Housing back of a three-pole 400 A fuse switch, 20,000 a year. Origin: middle pole, middle busbar, bar face; z forward.
- Bars: y -60, 0, 60; 30 wide.
- Three hook caps: seats at z 19, screws ±22.5 from x -67, 0, 47.5, at y 51, -9, -69. A 5 mm key reaches each clamp screw 20 higher; the third must not touch outgoing parts.
- Poles: x -67, 0, 67; fuses 61 wide. Jaws 25 long at y ±53.9, feet at z 40, on 4.76 thick copper. Feed straps: M4 at y 83. Outgoing tongues: screws at y -71 (7 left) and -123.3.
- Cable clamps: 36 x 27 at y -105, back at z 19.2; 25 Nm.
- Shrouds: back at z 91, snapped at y ±76.5. End covers close both ends.
- Cover: 3.5 thick arms at x ±100 turn 70° about y -115, z 72; each stops 34 above the pivot with 972 N.
- 35 W plus fuse heat; 8 kV between poles.

One piece has to insulate, locate and carry the cover, so I mould it in flame-retardant PA6-GF30, parted in its floor.

The floor is stepped: its back is at z 40 over the feed straps and at z 24.5 below y -36, where the tongues run in front. One 2.5 mm sheet thus separates feed from outgoing. Phase walls, 3.1 at the root, rise between the fuses to z 112; others reach back to the busbars.

The third clamp opens on the outgoing side, so a tube of 14.6 with a 7.5 bore guides its key.

Each cable clamp drops into a well with 0.3 clearance at its mouth, which takes the 25 Nm.

Pivot, rest pin and stop peg span from an inner cheek to the side wall. Held at both ends, the 4.3 x 5 peg sees 972 / (2 x 21.5) = 23 MPa in shear.

Each side wall has 48 slots, 13 x 2.2, for the heat.

The part in CadQuery (millimetres):

```python
"""Base."""

import cadquery as cq
from math import cos, radians, sin, tan

SIDES = (-1, 1)
DRAFT, WALL, PLAY = 0.6, 2.5, 0.2
HALF, PITCH, MID = 105, 67, 137
POLES = (-PITCH, 0, PITCH)
BAR_PITCH = 60
BAR_W = 30
L3_OFFSET = 19.5  # lets the key's tube pass the lower jaw
HOOKS = [(x, n * BAR_PITCH + BAR_W / 2) for x, n in ((-PITCH, 1), (0, 0), (PITCH - L3_OFFSET, -1))]
CLIP_SPAN = 82.8
BACK, RIM, END, END_STEP, END_STEP_Z = 19, 93, 130, 127, 67
FLOOR, LOW_FLOOR, FLOOR_STEP, CREST = 40, 24.5, -36, 112
REAR_X, REAR_Y, FIN_Y = 95, 121, (-END + 1.4, -34.5, 34.5)
PIVOT_Y, PIVOT_Z, PIVOT_D, PIVOT_BORE = -115, 72, 10, 5
VENT_Z, VENT_Y, VENT = [38.8 + 5.8 * n for n in range(8)], (8.2, 26.7, 42.8), (13, 2.2)
CATCH_Y, CATCH_Z, CATCH = 76.5, (29, 57.5, 68, 88.5), (3, 6)
CHEEK_X, POCKET_DROP, PEG_Y, PEG_Z, LIFT = (94.8, 97.9), 10, (32, 36.3), (7, 12), 8  # hinge pocket and stop peg, from the pivot
QUADRANT_R, REST_D, REST_ANGLE = PEG_Y[0] - LIFT - 0.3, 6, -66
CU_T = 4.76
STRAP_W = 25
TONGUE_W = 24
STRAP_END, STRAP_SCREW, STRAP_TAP = 92, 83, 4
TONGUE_SCREW = (-7, -71)
TAIL_SCREW = -123.3
TONGUE_DROP = 8
CABLE_BED = FLOOR - TONGUE_DROP
JAW_L = 25
JAW_Y = (CLIP_SPAN + JAW_L) / 2
CLAW_SCREW = -4
CLAMP_D = 10
CAP_EAR = (22.5, -24)
FRAME_Y = -105
FRAME_L = 27
FRAME_W = 36
FRAME_BACK = 8
KEY_HOLE = 7.5
KEY_TUBE = 14.6
SHROUD_Z = 91
SHROUD_Y = (39.6, 87)
FRONT = 127
ARM_TOP = -48


def pad(xs, ys, zs, draft=DRAFT):
    """A drafted block. Its sizes hold at the first value along z, and it tapers toward the second."""
    width, depth, height = abs(xs[1] - xs[0]), abs(ys[1] - ys[0]), abs(zs[1] - zs[0])
    inset = height * tan(radians(draft))
    wedge = cq.Solid.makeWedge(
        width, height, depth, inset, inset, width - inset, depth - inset, cq.Vector(-width / 2, 0, -depth / 2)
    )
    return (
        cq.Workplane(obj=wedge)
        .rotate((0, 0, 0), (1, 0, 0), 90 if zs[1] > zs[0] else -90)
        .translate((sum(xs) / 2, sum(ys) / 2, zs[0]))
    )


def block(xs, ys, zs):
    return pad(xs, ys, zs, draft=0)


def posts(places, d, zs, draft=DRAFT):
    """Drafted round bosses or holes along z."""
    height = abs(zs[1] - zs[0])
    up = cq.Vector(0, 0, 1 if zs[1] > zs[0] else -1)
    feet = [cq.Vector(x, y, zs[0]) for x, y in places]
    if draft:
        end = d / 2 - height * tan(radians(draft))
        solids = [cq.Solid.makeCone(d / 2, end, height, foot, up) for foot in feet]
    else:
        solids = [cq.Solid.makeCylinder(d / 2, height, foot, up) for foot in feet]
    return cq.Workplane("XY").newObject(solids)


def about(middle, width):
    return middle - width / 2, middle + width / 2


def polar(r, angle):
    """(z, y) of a point round the cover's pivot."""
    return PIVOT_Z + r * sin(radians(angle)), PIVOT_Y + r * cos(radians(angle))


def side(x):
    """A workplane for side profiles in (z, y); it extrudes toward -x."""
    return cq.Workplane("ZY", origin=(x, 0, 0))


def flanked(corners, xs, zs):
    """A side profile between two drafted flanks."""
    profile = side(2 * HALF).polyline(corners).close().extrude(4 * HALF)
    return profile.intersect(pad(xs, (-2 * MID, 2 * MID), zs))


REST_AT = polar(QUADRANT_R + 0.3 + REST_D / 2, REST_ANGLE)


def base_openings():
    """Vents, catch windows, notches and pivot bores of a side wall, in (z, y)."""
    return (
        side(HALF)
        .pushPoints([(z, s * y) for z in VENT_Z for y in VENT_Y for s in SIDES])
        .slot2D(*VENT, 90)
        .pushPoints([(z, s * CATCH_Y) for z in CATCH_Z for s in SIDES])
        .rect(*CATCH)
        .pushPoints([(BACK + 4.5, s * 55) for s in SIDES])
        .rect(11, 7)
        .pushPoints([(PIVOT_Z, s * PIVOT_Y) for s in SIDES])
        .circle(PIVOT_BORE / 2)
        .extrude(3)
    )


def hinge_windows():
    """Open the hinge pocket's floor behind stay, rest pin, pivot and peg"""
    low, high, peg = PIVOT_Y - PIVOT_D / 2 - 1, PIVOT_Y + 50.5, about(PIVOT_Y + sum(PEG_Y) / 2, 15)
    return [
        pad((96.6, 103.4), ys, (BACK, z))
        for ys, z in (
            ((low, high), REST_AT[0]),
            (about(PIVOT_Y, PIVOT_D + 2), PIVOT_Z),
            (peg, PIVOT_Z + PEG_Z[0]),
        )
    ]


def cheek_window():
    """Takes a leg of the lower shroud"""
    return block((CHEEK_X[0] + 0.3, HALF), about(-CATCH_Y, CATCH[1]), about(CATCH_Z[2], CATCH[0]))


def pivot_bore():
    r, depth = PIVOT_BORE / 2, 5.2
    return cq.Workplane(obj=cq.Solid.makeCone(
        r, r - depth * tan(radians(DRAFT)), depth, cq.Vector(HALF - 3, PIVOT_Y, PIVOT_Z), cq.Vector(-1, 0, 0)
    ))


def frame_well(x):
    """Holds a terminal frame against the key's torque"""
    return pad(about(x, FRAME_W + 0.6), about(FRAME_Y, FRAME_L + 0.6), (LOW_FLOOR + WALL, CABLE_BED - CU_T - FRAME_BACK))


low, high, inner, far = LOW_FLOOR + WALL, FLOOR + WALL, HALF - 2.2, END + 10

# right half: side wall and stepped floor
base = (
    pad((-5, far), (-END, END), (LOW_FLOOR, END_STEP_Z))
    .union(pad((-5, far), (-END, END), (LOW_FLOOR, BACK)))
    .union(pad((-5, far), (-END_STEP, END_STEP), (END_STEP_Z, RIM)))
    .intersect(block((0, HALF), (-far, far), (0, FRONT)))
)
bays = [(RIM, -far), (low, -far), (low, FLOOR_STEP), (high, FLOOR_STEP + PLAY), (high, far), (RIM, far)]
base = base.cut(flanked(bays, (-5, inner), (RIM, BACK)))
rear = [(BACK, -far), (LOW_FLOOR, -far), (LOW_FLOOR, FLOOR_STEP + 2.4), (FLOOR, FLOOR_STEP + 2.6), (FLOOR, far), (BACK, far)]
base = base.cut(flanked(rear, (-5, HALF - WALL), (BACK, RIM)))

# phase wall, highest beside the fuses
crest = [
    (low, -END + 0.3), (END_STEP_Z - 1, -END + 0.8), (END_STEP_Z - 1, -END_STEP + 0.3),
    (SHROUD_Z - 0.7, -END_STEP + 0.6), (SHROUD_Z - 0.3, -86), (SHROUD_Z, -86),
    (SHROUD_Z, -SHROUD_Y[0] + PLAY), (CREST, -SHROUD_Y[0] + 0.6), (CREST, 0), (low, 0),
]
wall = flanked(crest, about(PITCH / 2, 3.1), (low, CREST + 1))
wall = wall.union(wall.mirror("XZ"))
base = base.union(wall.cut(block((0, HALF), (FLOOR_STEP + 1, far), (0, high - 1))))

# walls and fins that stand on the busbars
walls = [
    pad(about(REAR_X, 2.6), (-END + 0.5, END - 0.5), (FLOOR, 0)),
    pad(about(PITCH / 2, 2.6), (FLOOR_STEP + 6, REAR_Y), (FLOOR, 0)),
]
walls += [pad((-5, REAR_X), about(s * REAR_Y, 2.6), (FLOOR, 0)) for s in SIDES]
walls += [pad((REAR_X, HALF - PLAY), about(y, 2.4), (FLOOR, 0)) for y in FIN_Y]
for wall in walls:
    base = base.union(wall.cut(block((-9, far), (-far, FLOOR_STEP + 1), (low - 1, RIM))))
base = base.cut(pad(about(REAR_X, 6), about(-BAR_PITCH, BAR_W + 2), (0, BACK)))

# hinge pocket: inner cheek, end wall, pivot, rest pin and stop peg
span = (sum(CHEEK_X) / 2, HALF - 1.5)
base = base.union(pad(CHEEK_X, (-END_STEP - 0.6, ARM_TOP + 1.3), (low, RIM)))
base = base.union(pad(span, (-END_STEP + 0.4, PIVOT_Y - POCKET_DROP), (RIM, low), draft=-DRAFT))
for window in hinge_windows():
    base = base.cut(window)
base = (
    base.cut(cheek_window())
    .union(side(span[1]).pushPoints([(PIVOT_Z, PIVOT_Y)]).circle(PIVOT_D / 2).extrude(span[1] - span[0]))
    .union(side(span[1]).pushPoints([REST_AT]).circle(REST_D / 2).extrude(span[1] - span[0]))
    .union(pad(span, [PIVOT_Y + y for y in PEG_Y], [PIVOT_Z + z for z in PEG_Z]))
)

# flutes and openings of the side wall
base = (
    base.cut(side(HALF).pushPoints([(z, 0) for z in VENT_Z]).rect(2.8, 2 * far).extrude(0.4))
    .cut(base_openings())
    .cut(pivot_bore())
)
base = base.intersect(block((0, far), (-far, far), (-far, far)))
base = base.union(base.mirror("YZ"))

# seats of the conductors
for x in POLES:
    base = base.cut(block(about(x, 33), about(JAW_Y + 0.3, JAW_L + 1.1), (FLOOR, high)))
    for s in SIDES:
        base = base.union(block(about(x + s * (STRAP_W / 2 + 1.2), 2), (STRAP_SCREW - 6, STRAP_END), (FLOOR, FLOOR - 3)))
        # aligns tongue and lower jaw
        base = base.union(pad((x + s * (TONGUE_W / 2 + PLAY), x + s * (TONGUE_W / 2 + 2)), about(-JAW_Y + 1.5, 19), (FLOOR + 6, low), draft=-DRAFT))
        for y in about(-JAW_Y + 1.5, 15):
            base = base.union(pad((x + s * 9, x + s * (TONGUE_W / 2 + 1)), about(y, 2.4), (low, FLOOR - CU_T)))
    base = base.union(pad(about(x, FRAME_W + 5.6), about(FRAME_Y, FRAME_L + 5.6), (LOW_FLOOR, CABLE_BED - CU_T - FRAME_BACK - WALL)))
    base = base.cut(frame_well(x))
base = base.cut(posts([(x, STRAP_SCREW) for x in POLES], STRAP_TAP + 0.5, (FLOOR, high), 0))
tongues = [(x + TONGUE_SCREW[0], TONGUE_SCREW[1]) for x in POLES]
base = (
    base.union(posts(tongues, 9, (low, FLOOR - CU_T)))
    .union(posts(tongues, 9, (LOW_FLOOR, LOW_FLOOR - 3.5)))
    .cut(posts(tongues, 3.5, (FLOOR - CU_T, LOW_FLOOR - 1.5)))
)
tails = [(x, TAIL_SCREW) for x in POLES]
base = base.union(posts(tails, 9, (CABLE_BED - CU_T, 10))).cut(posts(tails, 3.5, (CABLE_BED - CU_T, 12)))
for x, y in HOOKS:
    floor = FLOOR if y > FLOOR_STEP else LOW_FLOOR
    ears = [(x + s * CAP_EAR[0], y + CAP_EAR[1]) for s in SIDES]
    base = base.union(posts(ears, 8, (floor, BACK)))
    if floor == LOW_FLOOR:
        base = base.union(posts(ears, 8, (low, BACK + 15)))
    if x < 0:  # ties the outermost boss to the wall beside it
        base = base.union(pad((-REAR_X, ears[0][0]), about(ears[0][1], 5), (floor, BACK)))
    base = base.cut(posts(ears, 3, (BACK, max(BACK + 13, floor - 1))))
    # the clamp screw backs against a shoulder (on L1, the strap); on L3 a tube keeps the key from the outgoing side
    key = [(x, y + CLAW_SCREW)]
    if floor == LOW_FLOOR:
        base = base.union(posts(key, KEY_TUBE, (low, SHROUD_Z - PLAY)))
        base = base.cut(posts(key, CLAMP_D + 0.8, (floor, FLOOR - CU_T)))
    elif x == 0:
        base = base.union(posts(key, KEY_TUBE - 2, (floor, FLOOR - CU_T)))
    base = base.cut(posts(key, KEY_HOLE, (FLOOR - CU_T, SHROUD_Z), -DRAFT))

result = base
```
